Upper and lower lid of an animatronic eye hinge on a common pin at the outer corner. That pin is yours: two per head, 40 a year.

All distances run along the hinge axis from the eye's centre. The eyeball's surface is at 17.5 mm and moves, so it must never be touched. The lower lid's ear spans 18.1 to 19.4 and the upper lid's 19.6 to 21.1; both have 1.3 mm holes and turn about 50° at most. A fixed cheek with a 1.25 mm hole spans 21.3 to 23.3. On its outer face two M1.6 screws with 2.5 mm heads sit 2 mm above and below the axis, to keep the pin in.

A jammed lower lid can press on the pin with 20 N. The pin must come out from outside when a lid is changed.

The pin is a 1.2 mm shank with a thin head, turned in one setting from 303 stainless, which cuts cleanly at this size and doesn't rust in the nylon ears.

The shank is 5.5 mm long. It passes through both ears and stops 0.3 mm short of the ball. A 0.15 mm chamfer leads it through three holes in a row.

The head is 2.3 mm across, which just fits between the two screws' threads, and 0.4 mm thick. The screw heads overlap it and hold it down; with the screws out, the pin pulls out.

Strength is the tight point. With 20 N at the middle of the lower ear, 2.55 mm from the cheek, the bending stress is 51 / 0.17 = 300 MPa. Soft bar could take a set at that, so the bar should be cold-drawn. The lids' holes leave no room for a thicker pin.

The model, in OpenSCAD:

```openscad
// Outer lid pin. The origin is under its head, on the cheek's outer face, 23.3 mm from the eye's centre; z points outward, away from the eye.

$fn = 96;

PLATE = 2;
EYE_D = 35;
YOKE_X = 21.3;
LID_PIN = 1.2;
LID_PIN_HEAD = 2.3;
LID_PIN_HEAD_T = 0.4;
PIN_CHAMFER = 0.15;
PIN_GAP = 0.3;

OUTER_PIN_L = YOKE_X + PLATE - EYE_D / 2 - PIN_GAP;

r = LID_PIN / 2;

rotate_extrude()
    polygon([
        [0, -OUTER_PIN_L],
        [r - PIN_CHAMFER, -OUTER_PIN_L],
        [r, PIN_CHAMFER - OUTER_PIN_L],
        [r, 0],
        [LID_PIN_HEAD / 2, 0],
        [LID_PIN_HEAD / 2, LID_PIN_HEAD_T],
        [0, LID_PIN_HEAD_T]
    ]);
```
